- This is the flexible toothed cup of a 100:1 strain wave gear. Datum: its face on the output shaft; depths run towards the open mouth.
- Shaft: 7 mm pilot; six M2.5 screws and two 2 mm dowels on a 12.5 mm circle. A 2 mm clamp ring lies inside, under the screw heads.
- Wave generator: flexible bearing 27.2 mm outside and 4.5 mm wide, its balls 16.05 mm deep. It lifts the cup by 0.14 mm at two opposite places.
- Fixed ring: 202 internal teeth, module 0.14, 30° flanks, 0.09 mm addendum, from 13 to 19 mm deep.
- Housing bore 30 mm. A circlip reaches 0.2 mm past the datum, everywhere outside 21.8 mm diameter.
- 7.8 N m peak; two flexures per motor turn, up to 5000 r/min; greased.
- Play at the output under 2 arc minutes. Our hobs stop at module 0.3.

A ratio of 100 against 202 ring teeth takes 200 teeth here. The wall must bend at every half turn of the motor, so it is thin: 0.2 mm, with a 0.25 mm diaphragm. Under the teeth the rim is 0.27 mm, and the lift bends it by 3 × 0.14 / 13.7² per mm, about 61 MPa before the notch effect of the roots. Those are fully round. Peak torque adds 55 MPa of shear in the diaphragm, where the 1 mm fillet at the boss ends.

The boss stands 1.75 mm proud of the diaphragm, which clears the circlip. At 18.5 mm the cup is long enough to cone gently, and the teeth fall away by 0.024 mm from the balls to the mouth to suit. They are 0.004 mm thin, or 1 arc minute of play.

It is turned from heat-treated alloy steel bar, so no hardening distorts it. The teeth are too fine for our hobs and are broached while the wall still has grinding stock. A broach cuts parallel, so an arbor meanwhile spreads the mouth by 0.024 mm in radius, tapering to nothing over the balls. That is about 360 MPa of hoop stress, so the steel springs back and the teeth fall away as drawn. The bore is ground last.

The model, in CadQuery:

```python
"""Flexspline. Drawn round, as it is made; the wave generator presses its mouth oval.
z = 0 is the face on the output shaft, and depths towards the mouth are negative z. Names ending in _AT count instead from the gear housing's front face, 25.5 in front of it."""

import math
import cadquery as cq

EDGE = 0.3  # lead-in and edge chamfer
CLEARANCE = {2: 2.2, 2.5: 2.7, 4: 4.5}  # ISO 273 holes
OUTPUT_BEARING = (12, 28, 8, 17.1)  # 6001
BOSS_BEARING = (17, 30, 7, 21.2)  # 6903
FRONT_WALL = 1.5
SPACER_L = 7.5
BEARING_1_AT = -FRONT_WALL
SPACER_AT = BEARING_1_AT - OUTPUT_BEARING[2]
BEARING_2_AT = SPACER_AT - SPACER_L
SHOULDER_AT = BEARING_2_AT - BOSS_BEARING[2]
BOSS_D = BOSS_BEARING[0]
RIM_T = 1.5
CUP_PILOT_D = 7
CUP_PCD = 12.5
CUP_SCREW = 2.5
CUP_SCREWS = 6
CUP_AT = SHOULDER_AT - RIM_T
MODULE = 0.14
CUP_TEETH = 200
PRESSURE_ANGLE = 30
ADDENDUM, TOOTH_ROOT_R = 0.09, 0.06  # stub teeth with fully round roots; they engage 0.18, and the peak torque springs them 0.015 apart
BACKLASH = 0.004  # off the cup's teeth; the race's growth on the cam takes back 0.003
LIFT = MODULE  # the cam lifts the cup by this over the balls on its long axis
CUP_L, CUP_BORE, CUP_WALL, CUP_FACE_W = 18.5, 27.2, 0.2, 5
BOSS_T, DIAPHRAGM_T, CUP_CORNER_R = 2, 0.25, 1
MOUTH_LEAD = (0.05, 0.2)  # lead-in of the cup's bore, deep and long
DOWEL_D = 2
DOWEL_ANGLE = 90
CAM_W = 4.5
CAM_AT = -39.3
BALLS_FROM_BOSS = CUP_AT - CAM_AT + CAM_W / 2
TOOTH_RELIEF = round(LIFT * (CUP_L - BALLS_FROM_BOSS) / (BALLS_FROM_BOSS - BOSS_T), 3)  # the cup cones, so its teeth fall away by this from the balls to the mouth


def closed_outline(outside, inside):
    """Corners (radius, z) round the half section of a turned piece. Both lists hold (diameter, z) from front to rear; a third number chamfers that corner."""
    corners = [(cq.Vector(c[0] / 2, c[1]), c[2] if len(c) > 2 else 0) for c in outside + inside[::-1]]
    points = []
    for k, (corner, size) in enumerate(corners):
        beside = (corners[k - 1][0], corners[(k + 1) % len(corners)][0])
        points += [corner + (other - corner).normalized() * size for other in beside] if size else [corner]
    return [(p.x, p.y) for p in points]


def tooth_corners(teeth, thinned=0):
    """One pitch of a toothed outline: tip corner, root's apex, and the next tooth's two tip corners.
    At this count an involute is a straight flank."""
    pitch_r, slope, pitch = MODULE * teeth / 2, math.tan(math.radians(PRESSURE_ANGLE)), math.pi * MODULE
    half = (pitch / 2 - thinned) / 2
    tip = half - ADDENDUM * slope
    corners = [(ADDENDUM, tip), ((half - pitch / 2) / slope, pitch / 2), (ADDENDUM, pitch - tip), (ADDENDUM, pitch + tip)]  # height, and way along the pitch circle
    return [
        cq.Vector((pitch_r + high) * math.cos(along / pitch_r), (pitch_r + high) * math.sin(along / pitch_r), 0)
        for high, along in corners
    ]


def tooth_section(teeth, thinned=0):
    tip, apex, next_tip, next_end = tooth_corners(teeth, thinned)
    flanks = [(corner - apex).normalized() for corner in (tip, next_tip)]
    half = flanks[0].getAngle(flanks[1]) / 2
    start, end = [apex + flank * (TOOTH_ROOT_R / math.tan(half)) for flank in flanks]
    middle = apex + (flanks[0] + flanks[1]).normalized() * (TOOTH_ROOT_R / math.sin(half) - TOOTH_ROOT_R)
    tooth = [
        cq.Edge.makeLine(tip, start),
        cq.Edge.makeThreePointArc(start, middle, end),
        cq.Edge.makeLine(end, next_tip),
        cq.Edge.makeLine(next_tip, next_end),
    ]
    return cq.Wire.assembleEdges(
        [edge.rotate(cq.Vector(0, 0, 0), cq.Vector(0, 0, 1), 360 * k / teeth) for k in range(teeth) for edge in tooth]
    )


CUP_D = CUP_BORE + 2 * CUP_WALL
CUP_OUT = [(BOSS_D, 0, EDGE), (BOSS_D, DIAPHRAGM_T - BOSS_T), (CUP_D, DIAPHRAGM_T - BOSS_T), (CUP_D, -CUP_L)]
CUP_IN = [(CUP_PILOT_D, 0, EDGE), (CUP_PILOT_D, -BOSS_T), (CUP_BORE, -BOSS_T), (CUP_BORE, MOUTH_LEAD[1] - CUP_L), (CUP_BORE + 2 * MOUTH_LEAD[0], -CUP_L)]
TEETH_FROM = CUP_FACE_W - CUP_L

teeth = tooth_section(CUP_TEETH, BACKLASH)
sections = [
    teeth.scale(1 - 2 * relief / (MODULE * CUP_TEETH)).moved(cq.Location(cq.Vector(0, 0, z)))
    for z, relief in ((TEETH_FROM, 0), (-BALLS_FROM_BOSS, 0), (-CUP_L, TOOTH_RELIEF))
]
rim = cq.Workplane(obj=cq.Solid.makeLoft(sections, True)).pushPoints([(0, 0)]).hole(CUP_D)

cup = cq.Workplane("XZ").polyline(closed_outline(CUP_OUT, CUP_IN)).close().revolve(360, (0, 0, 0), (0, 1, 0))
cup = (
    cup.edges("%CIRCLE")
    .filter(lambda e: abs(e.radius() - CUP_BORE / 2) < 0.01 and abs(e.Center().z + BOSS_T) < 0.01)
    .fillet(CUP_CORNER_R - CUP_WALL)
)
cup = (
    cup.edges("%CIRCLE")
    .filter(lambda e: abs(e.Center().z - (DIAPHRAGM_T - BOSS_T)) < 0.01)
    .fillet(CUP_CORNER_R)  # the diaphragm bends most at the boss
)
cup = (
    cup.faces(">Z")
    .workplane(origin=(0, 0, 0))
    .polarArray(CUP_PCD / 2, 0, 360, CUP_SCREWS)
    .hole(CLEARANCE[CUP_SCREW])
    .polarArray(CUP_PCD / 2, DOWEL_ANGLE, 360, 2)
    .hole(DOWEL_D)
    .union(rim)
)

result = cup
```
